One arm design, turned over, serves both sides of a magnetic toy robot. The arm is hollow and made in two halves; design the one on the +z side. Datum: centre of the shoulder face, x outward, y up, seam at z = 0.

- The arm turns endlessly about x on a flat peg end, 9.5 mm across, at x = 0. The chest fills the space up to x = -0.8.
- Below y = -35, the robot's base can reach out to x = 6.6 as it turns.
- A roller magnet, 7 mm across and 8 mm long, axis along z, rolls freely within 2 mm of the peg and must never get out.
- The peg's friction holds 3.9 N mm, and the arm must stay level.
- The other half follows the outline and has a matching cell for half the roller's length, with a step 0.7 mm deep, 0.5 mm in from the outside, and hexagon sockets 2.15 mm across flats, ending 6.7 mm from the seam, at (19.7, -9.7), (8.4, -13.7) and (21.1, -31.5).
- The arm must not fit a gauge of 31.7 mm bore and 57 mm depth.
- Yearly need: 200,000.

Length comes from the gauge: the arm measures 61.5 mm from end to end and is too broad to lie slantwise, so it cannot disappear into 57 mm. It leans out by 19.5 degrees, which keeps the claw's inner corner near x = 10, clear of the base.

The closed arm weighs about 9 g with its centre some 10 mm from the axis, so holding it level takes 0.9 of the 3.9 N mm.

The inner wall is curved, and a flat peg would rock on it. A round pad, 9.5 mm across and standing about 0.3 mm proud, gives it a flat to turn on. The roller sits behind 1.6 mm of wall, 1.9 mm from the peg.

The half is injection moulded in ABS, 8.5 mm deep with 1 degree of draft. Its face is sunk to 1.2 mm of wall inside a raised rim. Three 2.2 mm pins and a tongue with a weld ridge, which also rings the magnet's cell, close the arm for good.

The part in FreeCAD (millimetres):

```python
"""Arm pin half."""

import FreeCAD as App
import Part
from FreeCAD import Vector
from math import radians, sqrt, tan

WALL = 1.6  # wherever the seam runs, and over the magnet too
FIELD_WALL = 1.2  # in the arm's sunken faces
RIB = 1.0
DRAFT = 1
FINE_DRAFT = 0.6  # on ribs, in bores and on the faces where blocks meet
ROOT_R = 0.5  # inside corners
POST_ROOT_R = 0.25
LEAD_IN = 0.3  # on every pin, socket and magnet cell
REACH = 25  # deeper than any half
LAND = 2.5  # a contact face is square for this far each side of the seam
RELIEF_DEPTH = 0.15
LIP = 0.5  # outside the step
STEP_DEPTH = 0.7
SEAM_PLAY = 0.1  # a side
RIDGE, RIDGE_FLANK = 0.5, 0.3  # height, and run of each flank
WELD_FILM = 0.1
TONGUE_WIDTH = WALL - LIP - SEAM_PLAY
TONGUE_HEIGHT = STEP_DEPTH - WELD_FILM
PIN_D = 2.2
PIN_LENGTH = 6.3
ROLLER_D, ROLLER_LENGTH = 7, 8
MAGNET_PLAY = 0.4
ROLLER_BORE = ROLLER_D + MAGNET_PLAY
ROLLER_DEPTH = RELIEF_DEPTH + WALL + ROLLER_BORE / 2  # the pad's cylinder runs this far into the arm; ARM_ROLLER places the roller
BLOCK_T = 17
RIM_WIDTH = 1.4
RIM_HEIGHT = 0.6
RIM_R, RIM_INNER_R = 0.7, 0.4
PEG_D = 9.5
ARM_LENGTH = 63.5
ARM_BULGE = (10.2, 18.5)
ARM_CUFF = (12.6, 38.7)
ARM_WRIST = (9.4, 41.3)
ARM_CLAW = (12, 52.3)
ARM_CORNER_R = 2
ARM_NOTCH_R = 1.5
ARM_SPLAY = 19.5
ARM_POINT = (3.7, 17.5)  # out and up from the middle of the shoulder pad
ARM_PAD = 0.3  # the pad stands this far off the wall
ARM_POSTS = [(6, 31), (-6, 31), (0, 52)]
ARM_FRAME = App.Placement(Vector(*ARM_POINT, 0), App.Rotation(Vector(0, 0, 1), ARM_SPLAY))
ARM_ROLLER = (ARM_PAD + WALL + ROLLER_BORE / 2, 0)

# An outline is a list of arcs, counterclockwise and joined by tangent lines. Each has its centre,
# its radius (negative in a notch) and the outward normals at its start, middle and end.


def arc(centre, r, start, end):
    return centre, r, (start, (start + end).normalize(), end)


def corner(point, r, start, end):
    """The arc that rounds the corner between two lines with these outward normals."""
    return arc(point - (start + end) * (r / (1 + start.dot(end))), r, start, end)


def outward(a, b):
    return Vector(b.y - a.y, a.x - b.x, 0).normalize()


def flipped(v):
    return Vector(-v.x, v.y, 0)


def grown(outline, by):
    return [(centre, r + by, normals) for centre, r, normals in outline]


def inset(outline, by):
    return grown(outline, -by)


def wire(outline, z):
    arcs = [[centre + n * r + Vector(0, 0, z) for n in normals] for centre, r, normals in outline]
    edges = []
    last = arcs[-1][2]
    for start, middle, end in arcs:
        if last.distanceToPoint(start) > 1e-6:
            edges.append(Part.LineSegment(last, start).toShape())
        edges.append(Part.Arc(start, middle, end).toShape())
        last = end
    return Part.Wire(edges)


def tapered(outline, z, height, by=0):
    """A solid from the outline at z to the outline grown by a distance at z + height."""
    return Part.makeLoft([wire(outline, z), wire(grown(outline, by), z + height)], True, True)


def rectangle(place, width, height, z):
    x, y = place
    corners = [(-1, -1), (1, -1), (1, 1), (-1, 1), (-1, -1)]
    return Part.makePolygon([Vector(x + i * width / 2, y + j * height / 2, z) for i, j in corners])


def edges_at(shape, z):
    return [e for e in shape.Edges if abs(e.CenterOfMass.z - z) < 1e-4]


def alcove(roller):
    """The plan of a roller's cell: round behind it, and open toward the wall that closes it."""
    x, y = roller
    right, left, up, down = Vector(1, 0, 0), Vector(-1, 0, 0), Vector(0, 1, 0), Vector(0, -1, 0)
    return [
        (Vector(x, y, 0), ROLLER_BORE / 2, (down, right, up)),
        (Vector(x - ROLLER_BORE, y, 0), ROLLER_BORE / 2, (up, left, down)),
    ]


def roller_stop(roller, length):
    """Half a roller's length lies in each half, and ends on a rib that runs from the wall to the back of its cell."""
    z = (length + MAGNET_PLAY) / 2
    widening = 2 * REACH * tan(radians(FINE_DRAFT))
    low = rectangle(roller, ROLLER_BORE + RIB, RIB, z)
    high = rectangle(roller, ROLLER_BORE + RIB + widening, RIB + widening, z + REACH)
    return Part.makeLoft([low, high], True, True)


def slab(outline, depth, taper):
    """One side of a flat block: drafted side wall, rounded rim and sunken field."""
    lean = depth * tan(radians(taper))
    part = tapered(outline, 0, depth, -lean)
    part = part.makeFillet(RIM_R, edges_at(part, depth))
    field = inset(outline, RIM_WIDTH + lean)
    part = part.cut(tapered(field, depth - RIM_HEIGHT, RIM_HEIGHT + 1))
    rim = max(part.Faces, key=lambda f: f.CenterOfMass.z)
    return part.makeFillet(RIM_INNER_R, min(rim.Wires, key=lambda w: w.Length).Edges)


def slab_room(inside, depth, taper):
    height = depth - RIM_HEIGHT - FIELD_WALL
    part = tapered(inside, 0, height, -height * tan(radians(taper)))
    return part.makeFillet(ROOT_R, edges_at(part, height))


def hollowed(skin, room, cells, stop, posts):
    """The shell of a half with its cell walls and its posts, all ending at the seam."""
    widening = REACH * tan(radians(FINE_DRAFT))
    columns = [Part.makeCone(PIN_D / 2, PIN_D / 2 + widening, REACH, post) for post in posts]
    cell_wall = tapered(grown(cells, RIB), 0, REACH, widening).cut(tapered(cells, 0, REACH, -widening))
    hollow = room
    for solid in columns + [cell_wall, stop]:
        hollow = hollow.cut(solid)
    floor = BLOCK_T / 2 - RIM_HEIGHT - FIELD_WALL
    feet = [post + Vector(0, 0, floor) for post in posts]
    roots = [e for e in edges_at(hollow, floor) if any(e.CenterOfMass.distanceToPoint(foot) < PIN_D for foot in feet)]
    hollow = hollow.makeFillet(POST_ROOT_R, roots)
    return skin.cut(hollow)


def with_pins(shell, inside, cells, posts):
    """Adds the tongue with its weld ridge, and a pin on each post; inside is the wall's inner edge."""
    cell_wall = tapered(grown(cells, RIB), -TONGUE_HEIGHT, TONGUE_HEIGHT).cut(
        tapered(cells, -TONGUE_HEIGHT, TONGUE_HEIGHT))
    opening = tapered(inside, -TONGUE_HEIGHT, TONGUE_HEIGHT).cut(cell_wall)
    tongue = tapered(grown(inside, TONGUE_WIDTH), -TONGUE_HEIGHT, TONGUE_HEIGHT).cut(opening)
    # Lead-in at the cell's mouth
    z = LEAD_IN - TONGUE_HEIGHT
    mouth = tapered(inside, z, -LEAD_IN, LEAD_IN).common(tapered(cells, z, -LEAD_IN, LEAD_IN))
    tongue = tongue.cut(mouth)

    cell_ridge = tapered(grown(cells, RIB), -TONGUE_HEIGHT, -RIDGE, -RIDGE_FLANK).cut(
        tapered(grown(cells, LEAD_IN), -TONGUE_HEIGHT, -RIDGE, RIDGE_FLANK))
    opening = tapered(grown(inside, LEAD_IN), -TONGUE_HEIGHT, -RIDGE, RIDGE_FLANK).cut(cell_ridge)
    ridge = tapered(grown(inside, TONGUE_WIDTH), -TONGUE_HEIGHT, -RIDGE, -RIDGE_FLANK).cut(opening)

    pins = []
    for post in posts:
        tip_r = PIN_D / 2 - PIN_LENGTH * tan(radians(FINE_DRAFT))
        pin = Part.makeCone(PIN_D / 2, tip_r, PIN_LENGTH, post, Vector(0, 0, -1))
        pins.append(pin.makeChamfer(LEAD_IN, edges_at(pin, -PIN_LENGTH)))
    return shell.fuse([tongue, ridge] + pins).removeSplitter()


bulge, cuff, wrist, claw = [Vector(half, -along, 0) for half, along in (ARM_BULGE, ARM_CUFF, ARM_WRIST, ARM_CLAW)]
end = Vector(0, -ARM_LENGTH, 0)
claw_out, wrist_out, cuff_out = outward(end, claw), outward(claw, wrist), outward(wrist, cuff)
side = Part.Circle(cuff, bulge, Vector(0, 0, 0))
middle, side_r = side.Center, side.Radius

# The cuff's corner touches a line and the side's arc, the top corner touches both sides' arcs
along = (cuff - wrist).normalize()
start = cuff - cuff_out * ARM_CORNER_R
gap = start - middle
reach = gap.dot(along)
cuff_centre = start + along * (sqrt(reach**2 - gap.dot(gap) + (side_r - ARM_CORNER_R)**2) - reach)
top_centre = Vector(0, middle.y + sqrt((side_r - ARM_CORNER_R)**2 - middle.x**2), 0)
side_start = (cuff_centre - middle).normalize()
side_end = (top_centre - middle).normalize()

right = [
    corner(claw, ARM_CORNER_R, claw_out, wrist_out),
    corner(wrist, -ARM_NOTCH_R, wrist_out, cuff_out),
    arc(cuff_centre, ARM_CORNER_R, cuff_out, side_start),
    arc(middle, side_r, side_start, side_end),
]
left = [(flipped(c), r, tuple(flipped(n) for n in reversed(normals))) for c, r, normals in reversed(right)]
upright = (
    [corner(end, ARM_CORNER_R, flipped(claw_out), claw_out)]
    + right
    + [arc(top_centre, ARM_CORNER_R, side_end, flipped(side_end))]
    + left
)
outline = [
    (ARM_FRAME.multVec(c), r, tuple(ARM_FRAME.Rotation.multVec(n) for n in normals))
    for c, r, normals in upright
]

# Flat pad on the curved inner wall, on which the chest's peg bears
pad = Part.Face(Part.makePolygon([
    Vector(0, 0, 0),
    Vector(ROLLER_DEPTH, 0, 0),
    Vector(ROLLER_DEPTH, PEG_D / 2, 0),
    Vector(0, PEG_D / 2, 0),
    Vector(0, 0, 0),
])).revolve(Vector(0, 0, 0), Vector(1, 0, 0), 180)
# It leans by its draft beyond the land
trim = Part.Face(Part.makePolygon([
    Vector(0, -PEG_D, LAND),
    Vector(-1, -PEG_D, LAND),
    Vector(-1, -PEG_D, LAND + PEG_D),
    Vector(PEG_D * tan(radians(FINE_DRAFT)), -PEG_D, LAND + PEG_D),
    Vector(0, -PEG_D, LAND),
])).extrude(Vector(0, 2 * PEG_D, 0))
skin = slab(outline, BLOCK_T / 2, DRAFT).fuse(pad.cut(trim)).removeSplitter()

posts = [ARM_FRAME.multVec(Vector(across, -down, 0)) for across, down in ARM_POSTS]
inside, cells = inset(outline, WALL), alcove(ARM_ROLLER)
stop = roller_stop(ARM_ROLLER, ROLLER_LENGTH)
shell = hollowed(skin, slab_room(inside, BLOCK_T / 2, DRAFT), cells, stop, posts)

result = with_pins(shell, inside, cells, posts)
Part.show(result)
```
